Four arm roots, 6 mm thick, lie between two clamp plates of a quadcopter frame, and a front arm, with its motor 140 mm out, has only two M3 screws, 7.4 mm apart in holes with 0.1 mm play, and a notch round a 5 mm standoff; a piece in the middle must stop the arms from swinging if the screws slacken. Taking the clamp's centre as datum, every root offers a face parallel to the centre line at 2.53 mm from it and another at 45° to it, 7.53 mm from the centre, while front and rear roots stand 2.5 mm apart. It goes in by hand from above after the arms, must let an unscrewed front arm swing out, and is needed 3,000 times a year for a frame that flies with 20 N of thrust from each motor, its sections sized for a laminate with at least 50 GPa and 500 MPa in bending.

Without a key or the standoff, the screws' play lets a front arm turn by 0.1 / 7.4 = 0.0135 rad, or almost 2 mm at a motor 140 mm away. The spacer fills the vee of each root: a spine 5 mm wide along the centre line, and a diamond hub 15 mm across its flats. That leaves 0.03 mm at each face, a push fit.

The hub's side points are cut blunt, 2.5 mm wide before rounding, so that a front arm can swing out past them. The upper edge as routed has a 0.3 mm chamfer, and this side goes in first. A 10 mm centre hole leaves 2.5 mm of wall at the flats.

Thickness has to equal the arms', or the plates would grip one and not the other. So it is routed from the same sheet, a 6 mm 3K twill carbon and epoxy laminate with at least 50 GPa and 500 MPa in bending. Phenolic is cheaper but not fit to fly: with about 7 GPa and 100 MPa in bending, it has a seventh of the stiffness and a fifth of the strength for which the frame is sized. The arms are still down for 6 mm phenolic, so their designer is asked to change all four to this laminate before any are made.

The part in CadQuery (millimetres):

```python
"""Arm spacer."""

import math
import cadquery as cq

ARM_T = 6  # 3K twill carbon and epoxy laminate, from the same sheet as the arms
TIP_R = 0.5
SMALL_R = 1
INSIDE_R = 1.5
EDGE_BREAK = 0.3
CENTRE_HOLE = 10
SPINE_W, SPINE_REACH, SPINE_NOTCH = 5, 23, 2
ROOT_GAP = 2.5  # between a front and a rear root
HUB_AF = 15


def rounded(corners):
    """A sketch within straight edges; each corner is (x, y, radius)."""
    points = [(x, y) for x, y, _ in corners]
    outline = cq.Sketch().polygon(points + points[:1])
    for x, y, radius in corners:
        if radius:
            corner = cq.selectors.NearestToPointSelector((x, y, 0))
            outline = outline.reset().vertices(corner).fillet(radius)
    return outline.reset()


def mirrored(half):
    """The corners of one side, followed by those of the other."""
    return half + [(-x, y, r) for x, y, r in reversed(half) if x]


# Each root seats in the vee of spine and hub. The hub's points are blunt, so that an unscrewed front arm swings out round its standoff
hub = HUB_AF / math.sqrt(2)
quarter = [(hub - ROOT_GAP / 2, ROOT_GAP / 2, SMALL_R), (SPINE_W / 2, hub - SPINE_W / 2, INSIDE_R),
           (SPINE_W / 2, SPINE_REACH, TIP_R), (0, SPINE_REACH - SPINE_NOTCH, INSIDE_R)]
spacer = (
    cq.Workplane("XY")
    .placeSketch(rounded(mirrored([(x, -y, r) for x, y, r in reversed(quarter)] + quarter)))
    .extrude(ARM_T)
    .faces(">Z").edges().chamfer(EDGE_BREAK)  # this side leads in between the roots
    .faces(">Z").workplane(origin=(0, 0, 0)).hole(CENTRE_HOLE)
)

result = spacer
```
